This cup collects what a hand-pushed desk vacuum lifts, and comes off for emptying. Heights are from the desk, radii from the vertical fan axis; front at 270°.

The head above is 80 mm across, with its underside at 23.4; exhaust needs a 4 mm gap below that. It has:
- three ledges at 270°, 30° and 150°: inner radius 29.95, tops at 12, a stop 2.2 anticlockwise of centre, a wall behind at radius 31.7
- on each ledge, a ramp at the clockwise end that climbs 0.8 over 2.4 mm to the top, and an underside that slopes up at 0.75 toward the anticlockwise end, to push off a cup that is turned backward
- legs ending at 6.4, radius 32.05 to 33.15
- a spring finger at 58°, outer face at radius 34.3, reaching down to 6.6
- a foam ring, radius 26.2 to 29.6, underside at 14.2, to be squeezed 1 mm
- a baffle at 16.7, and filter tabs down to 9.7.

Bristle tufts, 2.4 mm thick and set 3.5 deep, carry it. Crumbs reach 3.5 mm. Loads: 100 N push or pull, 3 N m twist. Yearly: 50,000.

Crumbs set the openings: the floor stands 4.2 mm above the desk, and a 16 mm inlet tube ends at 12.2, which leaves 4.5 under the baffle. The bin's rim at 15.2 squeezes the foam by the 1 mm asked.

I mould the cup in ABS. Three lugs reach radius 31.4 with their undersides at 12. Steel passes through openings in the floor to form those undersides, so the mould opens straight. A 3 N m twist puts 33 N on each lug's end face of about 1.4 mm², or 23 MPa.

A ring at 6.2 meets the legs after 0.2 mm, which spares the foam when someone leans on the head. Eight floor ribs take that push on to 24 tufts in eight rows. Three teeth at radius 33.6 each bend the finger by 0.7 mm, so the cup clicks in any of its three positions. The outer rim stops at 18.9, 4.5 mm below the head.

The part in build123d (millimetres):

```python
"""Dust cup."""

from math import radians, tan
from build123d import *

BODY_R = 40
WALL = 1.2  # the inlet tube's wall and the roof over each tuft
DRAFT, PIN_DRAFT = 0.7, 0.55  # bin, inlet tube, posts and ribs; detent teeth
LEAD_IN = 0.3
FRONT = 270  # bearing of the front, from +x
BOSS_D = 4.4
TUFT_RADII, TUFT_ROWS, TUFT_FIRST_ROW = (15, 20.75, 26.5), 8, 18
TUFT_D = 2.4
TUFT_DEPTH = 3.5
CUP_Z, CUP_RIM_Z, CUP_FOOT_R, CUP_EDGE, CUP_WALL = 4.2, 18.9, 39.65, 4.5, 1.2
SOLE_R, SOLE_RISE = 28.9, 0.8  # the underside is flat this far, then rises to the edge
FLOOR_Z = CUP_Z + CUP_WALL
INLET_R, INLET_TOP_Z, INLET_FLARE = 8, 12.2, 2.5  # the lip is 4.5 under the baffle, so what passes under the cup reaches the bin
BIN_R, BIN_OUT_R, BIN_RIM_Z, FLOOR_RIB_T = 28.4, 29.7, 15.2, 1
SEAT_IN_R, SEAT_R, SEAT_Z = 32.2, 33.3, 6.2  # the ring that the head's legs bear on when a hand pushes
HOOK_ANGLES = (FRONT, FRONT + 120, FRONT + 240)
LUG_Y0, LUG_Y1, LUG_R, LUG_Z, LUG_H = -3.4, 2.2, 31.4, 12, 1.8
RAMP_L = 2.4
RAMP_H = 0.8
TAIL_SLOPE = 0.75
LUG_TAIL_H = 1.2
FINGER_ANGLE = FRONT + 148
TOOTH_R, TOOTH_L, TOOTH_W, TOOTH_LAND, TOOTH_Z = 33.6, 2, 1.9, 0.4, 8.2  # it bends the finger by 0.7, under 4 N
TOOTH_FLANK, TOOTH_PAST, DETENT_LEAD_IN = 50, 8, 0.45  # TOOTH_PAST: degrees beyond the finger's middle when locked


def lean(height, angle=DRAFT):
    return height * tan(radians(angle))


ROWS = [Rot(0, 0, TUFT_FIRST_ROW + row * 360 / TUFT_ROWS) for row in range(TUFT_ROWS)]
TUFTS = [row * Pos(r, 0) for row in ROWS for r in TUFT_RADII]
HOOKS = [Rot(0, 0, a) for a in HOOK_ANGLES]
TEETH = [Rot(0, 0, FINGER_ANGLE + TOOTH_PAST + a - FRONT) for a in HOOK_ANGLES]


def profile(*corners, plane=Plane.XZ):
    """A section from corners (u, z) or (u, z, fillet radius)."""
    with BuildSketch(plane) as section:
        Polygon(*[c[:2] for c in corners], align=None)
        for u, z, radius in (c for c in corners if len(c) == 3):
            fillet(section.vertices().sort_by_distance((u, z))[0], radius)
    return section.sketch


def post(at, d, root_z, tip_z, foot=0):
    """A drafted round post, d across at its tip, with a fillet of radius `foot` at its root."""
    root_r = d / 2 + lean(abs(tip_z - root_z))
    sunk_z = root_z + (-0.1 if tip_z > root_z else 0.1)
    root = [(0, sunk_z), (root_r + foot + 0.1, sunk_z), (root_r + foot + 0.1, root_z), (root_r, root_z, foot)] if foot else [(0, root_z), (root_r, root_z)]
    with BuildPart(mode=Mode.PRIVATE) as solid:
        revolve(profile(*root, (d / 2, tip_z), (0, tip_z)), Axis.Z)
    return Pos(*at) * solid.part


def bore(at, d, mouth_z, end_z, draft=0, lead_in=LEAD_IN):
    """A hole, d across behind the lead-in at its mouth."""
    throat_z = mouth_z + (lead_in if end_z > mouth_z else -lead_in)
    with BuildPart(mode=Mode.PRIVATE) as solid:
        revolve(profile((0, mouth_z), (d / 2 + lead_in, mouth_z), (d / 2, throat_z), (d / 2 - lean(abs(end_z - throat_z), draft), end_z), (0, end_z)), Axis.Z)
    return Pos(*at) * solid.part


def rib(at, size_x, size_y, root_z, tip_z):
    """A drafted rib, of that size at its tip."""
    grow = 2 * lean(abs(tip_z - root_z))
    with BuildPart(mode=Mode.PRIVATE) as solid:
        with BuildSketch(Plane.XY.offset(root_z)):
            Rectangle(size_x + grow, size_y + grow)
        extrude(amount=abs(tip_z - root_z), dir=(0, 0, 1 if tip_z > root_z else -1), taper=DRAFT)
    return Pos(*at) * solid.part


def arc_block(radial, side):
    """The part of a ring of section `radial` that lies at +x within the outline `side` (y, z)."""
    with BuildPart(mode=Mode.PRIVATE) as solid:
        revolve(profile(*radial), Axis.Z)
        extrude(profile(*side, plane=Plane.YZ), BODY_R, dir=(1, 0, 0), mode=Mode.INTERSECT)
    return solid.part


def lug_opening():
    """The way through the cup's floor for the steel that forms a lug's underside."""
    top = LUG_Z + RAMP_H + 0.3
    return arc_block([(BIN_OUT_R - 0.2, CUP_Z), (LUG_R + 0.7, CUP_Z), (LUG_R + 0.2, top), (BIN_OUT_R - 0.05, top)],
                     [(LUG_Y0 - 0.7, CUP_Z), (LUG_Y1 + 0.7, CUP_Z), (LUG_Y1 + 0.2, top), (LUG_Y0 - 0.2, LUG_Z + 0.3)])


def detent_tooth():
    """It stands on the cup's floor at +x and points at the axis."""
    land, half, back_r = TOOTH_LAND / 2, TOOTH_W / 2, TOOTH_R + TOOTH_L
    flank_r = TOOTH_R + (half - land) * tan(radians(TOOTH_FLANK))
    with BuildPart(mode=Mode.PRIVATE) as tooth:
        with BuildSketch(Plane.XY.offset(FLOOR_Z)):
            Polygon((TOOTH_R, -land), (flank_r, -half), (back_r, -half), (back_r, half), (flank_r, half), (TOOTH_R, land), align=None)
        extrude(amount=TOOTH_Z - FLOOR_Z, taper=PIN_DRAFT)
        extrude(profile((TOOTH_R, TOOTH_Z - DETENT_LEAD_IN), (TOOTH_R + DETENT_LEAD_IN, TOOTH_Z), (TOOTH_R, TOOTH_Z)), TOOTH_W, both=True, mode=Mode.SUBTRACT)
    return tooth.part


lug_top = LUG_Z + LUG_H
lug = arc_block([(BIN_R + 0.5, LUG_Z), (LUG_R, LUG_Z), (LUG_R, lug_top - LEAD_IN), (LUG_R - LEAD_IN, lug_top), (BIN_R + 0.5, lug_top)],
                [(LUG_Y0, LUG_Z), (LUG_Y1 - RAMP_L, LUG_Z), (LUG_Y1, LUG_Z + RAMP_H), (LUG_Y1, lug_top),
                 (LUG_Y0 + LUG_TAIL_H / TAIL_SLOPE, lug_top), (LUG_Y0, lug_top - LUG_TAIL_H)])
rib_from, rib_to = INLET_R + WALL / 2 + 0.3, TUFT_RADII[-1]
floor_rib = rib(((rib_from + rib_to) / 2, 0), rib_to - rib_from, FLOOR_RIB_T, FLOOR_Z, CUP_Z + TUFT_DEPTH + WALL)
bin_lean, tube_lean = lean(BIN_RIM_Z - FLOOR_Z), lean(INLET_TOP_Z - CUP_Z)
with BuildPart() as cup:
    revolve(profile(
        (INLET_R + tube_lean, CUP_Z, INLET_FLARE), (SOLE_R, CUP_Z), (CUP_FOOT_R, CUP_Z + SOLE_RISE, CUP_EDGE), (BODY_R, CUP_RIM_Z),
        (BODY_R - CUP_WALL + 0.2, CUP_RIM_Z), (CUP_FOOT_R - CUP_WALL - 0.1, FLOOR_Z + SOLE_RISE, CUP_EDGE - CUP_WALL),
        (BIN_OUT_R + bin_lean, FLOOR_Z + 0.1), (BIN_OUT_R, BIN_RIM_Z - LEAD_IN), (BIN_OUT_R - LEAD_IN, BIN_RIM_Z), (BIN_R, BIN_RIM_Z), (BIN_R - bin_lean, FLOOR_Z),
        (INLET_R + WALL + tube_lean, FLOOR_Z, INLET_FLARE - WALL), (INLET_R + WALL, INLET_TOP_Z, LEAD_IN), (INLET_R, INLET_TOP_Z)), Axis.Z)
    revolve(profile((SEAT_IN_R - 0.1, FLOOR_Z), (SEAT_R + 0.1, FLOOR_Z), (SEAT_R, SEAT_Z), (SEAT_IN_R, SEAT_Z)), Axis.Z)
    add([row * floor_rib for row in ROWS])  # they carry the hand's push from the bin's wall to the tufts
    with Locations(*TUFTS):
        add(post((0, 0), BOSS_D, FLOOR_Z, CUP_Z + TUFT_DEPTH + WALL))
        add(bore((0, 0), TUFT_D, CUP_Z, CUP_Z + TUFT_DEPTH), mode=Mode.SUBTRACT)
    add([hook * lug_opening() for hook in HOOKS], mode=Mode.SUBTRACT)
    add([hook * lug for hook in HOOKS])
    add([place * detent_tooth() for place in TEETH])

result = cup.part
```
